We need a cap for the upper bearing of a wafer spindle, 60 a year, for a cleanroom. Heights are from the flange that the cap sits on.

- The flange has four M3 threads, 8 mm deep, on a 44 mm circle. A nose of 29.98 mm diameter stands 6.5 mm up from it.
- The bearing's 22 mm outer ring ends 5.5 mm up. A wave spring on it must be held at 1.2 mm height, where it pushes with 25 N.
- The 9.98 mm shaft turns through the middle.
- A 35 mm hub turns with the shaft, its underside 10 mm up.

The cap is also the spindle's bumper. The spindle rides up and down on leaf springs, and a fixed stop stands 31.1 mm from its axis; they should meet after 0.1 mm. At the lowest position the stop's face starts 6.8 mm up. In its crate the 20 N carriage sees 20 g, so the cap takes 20 x 20 = 400 N sideways.

The cap has two jobs: to hold the wave spring and to take a 400 N knock on its rim. It is a solid ring turned from 6061-T6, 62 mm across, which leaves the 0.1 mm to the stop.

It is 9 mm high. At the lowest position the rim then still overlaps the stop by 2 mm, and the hub turns 1 mm above it.

The 30 mm recess fits the nose with 0.01 mm a side. The screws have 0.2 mm, so a knock goes into the nose and not into them. The recess is 6.7 mm deep: that sets the spring's 1.2 mm, and it clears the nose by 0.2 mm so that the cap seats on the flange. Recess and seat are cut in one chucking, to be square.

The 2.3 mm web carries the spring, and its 11 mm hole clears the shaft by 0.5 mm. Counterbores 3.5 mm deep sink the heads and let M3 x 10 screws reach 4.5 mm into the flange.

The part in CadQuery (millimetres):

```python
"""Bearing cap. It is drawn upside down: the flange that it sits on is at Z = -64.5, and up is toward -Z."""

import cadquery as cq

CLEAR = {2.5: 2.9, 3: 3.4, 4: 4.5, 5: 5.5}
M3_COUNTERBORE = 6
FLANGE_TOP = -64.5
CAP_D = 62
CAP_TOP = -73.5
NOSE_D = 30
NOSE_TOP = -71
CAP_BORE = 11
CAP_SCREW_SEAT = CAP_TOP + 3.5
CAP_SCREWS = [(22, 0), (0, 22), (-22, 0), (0, -22)]

r, nose, floor = CAP_D / 2, NOSE_D / 2, NOSE_TOP - 0.2

result = (
    cq.Workplane("XZ")
    .polyline([
        (CAP_BORE / 2, CAP_TOP),
        (r - 0.2, CAP_TOP),
        (r, CAP_TOP + 0.2),
        (r, FLANGE_TOP),
        (nose + 0.4, FLANGE_TOP),
        (nose, FLANGE_TOP - 0.4),
        (nose, floor),
        (CAP_BORE / 2, floor),
    ])
    .close()
    .revolve(360, (0, 0, 0), (0, 1, 0))
    .faces("<Z")
    .workplane(origin=(0, 0, CAP_TOP))
    .pushPoints(CAP_SCREWS)
    .cboreHole(CLEAR[3], M3_COUNTERBORE, CAP_SCREW_SEAT - CAP_TOP)
)
```
